One cross-piece in a walking toy carries both legs and the rod that the arms turn on. It is the same to both sides; distances are in mm from the middle, along its axis.

- Two motor plates, 0.6 thick, have their inner faces at 8.9 and must be held apart there. Their holes are 5.0 square with 0.3 corners.
- Each leg swings 3 degrees each way, twice a second. Its inner plate, from 13.3 to 13.55, has a hole of 4.85. Its outer face, from 22.05 to 22.3, has a slot 3.75 wide. Neither may drift inward by more than 0.1.
- The torso's walls have their inner faces at 22.75. Springs press them inward with 8 N.
- The arm rod is 1.5 thick with a knurl, and 1.8 beyond a shoulder 3 from the middle. It must not turn or slide.
- The robot weighs 112 g.
- 20,000 a year, no greasing.

Spacer, two bearings, wall props and rod socket are one moulding in acetal, which slides on steel without grease. The tool parts at the middle, and two core pins meet there for the bore, so the long walls taper outward by 0.6 degrees.

From the middle outward, each half steps down:

- 6.8 mm round, ending at 8.9 mm, which spaces the plates.
- 4.9 mm square through the plate, so that turning an arm cannot turn the pillar.
- 4.7 mm round tapering to 4.5 mm, on which the leg's plate hangs.
- 3.6 mm at the tip, in the leg's slot, up to the wall.

The steps at 13.24 and 21.99 mm stop the leg 0.06 mm inward. The tips prop the walls against the 8 N.

The bore has a 1.48 mm waist, 6 mm long, that grips the knurl and stops the rod's shoulder. Beyond it the bore widens from 1.85 to 2.25 mm, to lead the rod in.

The part in OpenSCAD (millimetres):

```openscad
// Hip pillar. Spaces the motor's plates, carries both legs between its steps and the side walls, and props these; its squares keep it and the shoulder rod from turning.

$fn = 96;

tin = 0.25;
torso_x = 23;
rod_d = 1.8;
rod_tail_d = 1.5;
leg_x = 17.8;
leg_w = 9;
guide_play = 0.06;  // each side of a leg, at the hip and at the floor; the thin side wall gives if they close
pillar_d = 6.8;
pillar_square = 4.9;
pillar_square_r = 0.6;
hip_d = 4.7;
hip_step_d = 4.5;
hip_tip_d = 3.6;
// the pillar's bore has a waist that grips the rod's knurl and stops its shoulder
mouth_d = 2.25;
waist_l = 6;
draft = 0.6;  // of the long walls of mouldings
lead = 0.15;  // chamfer of small shafts and bores
frame_t = 0.6;
frame_x = 9.5;
grip = 0.02;
inner_x = frame_x - frame_t;
plate_x = leg_x - leg_w / 2;
eps = 0.01;

shoulder = plate_x - guide_play;
step = leg_x + leg_w / 2 - tin - guide_play;
end = torso_x - tin;
waist_r = (rod_tail_d - grip) / 2;
bore_r = (rod_d + 0.05) / 2;

module shaft() {
    rotate_extrude()
        polygon([
            [0, 0],
            [pillar_d / 2, 0],
            [pillar_d / 2 - inner_x * tan(draft), inner_x],
            [hip_d / 2, inner_x],
            [hip_d / 2, shoulder],
            [hip_step_d / 2, step],
            [hip_tip_d / 2, step],
            [hip_tip_d / 2, end - lead],
            [hip_tip_d / 2 - lead, end],
            [0, end]
        ]);
}

// its foot sinks into the round part by eps
module drafted_square() {
    h = shoulder - inner_x;
    c = pillar_square / 2 - pillar_square_r;
    translate([0, 0, inner_x - eps])
        hull()
            for (x = [-c, c], y = [-c, c])
                translate([x, y, 0])
                    cylinder(
                        h = h + eps,
                        r1 = pillar_square_r + eps * tan(draft),
                        r2 = pillar_square_r - h * tan(draft)
                    );
}

module bore() {
    rotate_extrude()
        polygon([
            [0, -eps],
            [waist_r, -eps],
            [waist_r, waist_l / 2],
            [bore_r, waist_l / 2],
            [mouth_d / 2, end - lead],
            [mouth_d / 2 + lead, end],
            [mouth_d / 2 + lead, end + eps],
            [0, end + eps]
        ]);
}

module both_ends() {
    children();
    mirror([0, 0, 1]) children();
}

difference() {
    both_ends() {
        shaft();
        drafted_square();
    }
    both_ends() bore();
}
```
